Between the two skids of a drone's landing gear, this part keeps a pair of legs from spreading when the aircraft lands. The legs are 22 × 1.5 mm tubes of 6061 aluminium; at the part's axis their centre lines are 298.4 mm apart, and each leans 22.8° from square, towards the other at the top. A firm landing pulls the part with about 140 N; it lives outdoors on wet grass and gravel, and we build 40 a year.

The pull is small: on a 20 × 1 mm tube with 59.7 mm² of section, 140 N is 2.3 MPa. What matters is a stiff, light joint to two leaning round legs. I take drawn 6061-T6 tube, the legs' own alloy, so that it can be welded to them and aged with them afterwards.

The tube is sawn to length, and each end is coped at 22.8° to a 22.1 mm diameter. That follows the leg with 0.05 mm to spare, so the weld has no wide gap to fill. At 20 mm the tube is narrower than the leg, which leaves room for the bead on both flanks.

Welding closes both ends, so a 3 mm hole in the middle of the lower side lets the hot air out, and later most of any water.

The part in build123d (millimetres):

```python
"""Cross brace."""

import math
from build123d import *

BEAM_Z = 396
HULL_H = 48
SHEET = 1.5
TRAY_Z = -HULL_H - SHEET
BEARER = 20
BEARER_Z = BEAM_Z + TRAY_Z - BEARER / 2
SKID_D = 22
BEARER_SADDLE = 5  # the bearers are let so deep onto the straight of the top rails
SKID_TOP = Vector(96, 104, BEARER_Z - (BEARER + SKID_D) / 2 + BEARER_SADDLE)  # corners of the centre line
SKID_FOOT = Vector(252, 310, SKID_D / 2)
LEG = SKID_TOP - SKID_FOOT
BRACE_D = 20
BRACE_WALL = 1
CROSS_Z = 215
VENT_D, COPE_D, BRACE_SHORT = 3, SKID_D + 0.1, 2
UP = (Align.CENTER, Align.CENTER, Align.MIN)


def post(d, z0, z1, at=((0, 0),), mode=Mode.ADD):
    """Upright cylinders from z0 to z1 in the part being built."""
    with Locations(*[(x, y, z0) for x, y in at]):
        Cylinder(d / 2, z1 - z0, align=UP, mode=mode)


def bore(d, z0, z1, at=((0, 0),)):
    post(d, z0, z1, at, Mode.SUBTRACT)


def block(xs, ys, zs, mode=Mode.ADD):
    """A box between the given limits in the part being built."""
    with Locations(tuple(sum(limits) / 2 for limits in (xs, ys, zs))):
        Box(*(abs(b - a) for a, b in (xs, ys, zs)), mode=mode)


def leg_at(z):
    """The centre line of the rear left leg at a height above the floor."""
    return SKID_FOOT + LEG * ((z - SKID_FOOT.Z) / LEG.Z)


CROSS_BRACE = (leg_at(CROSS_Z).X, math.degrees(math.asin(-LEG.X / LEG.length)))


def brace(half, lean):
    """A tube along x, coped at both ends to legs that lean together toward +z."""
    with BuildPart() as part:
        with BuildSketch(Plane.YZ):
            Circle(BRACE_D / 2)
            Circle(BRACE_D / 2 - BRACE_WALL, mode=Mode.SUBTRACT)
        extrude(amount=half - BRACE_SHORT, both=True)
        with Locations(*[Location((s * half, 0, 0), (0, -s * lean, 90 - 90 * s)) for s in (1, -1)]):
            Cylinder(COPE_D / 2, 4 * BRACE_D, mode=Mode.SUBTRACT)
            block((0, SKID_D), (-SKID_D, SKID_D), (-2 * BRACE_D, 2 * BRACE_D), Mode.SUBTRACT)
        bore(VENT_D, -BRACE_D, 0)
    return part.part


result = brace(*CROSS_BRACE)
```
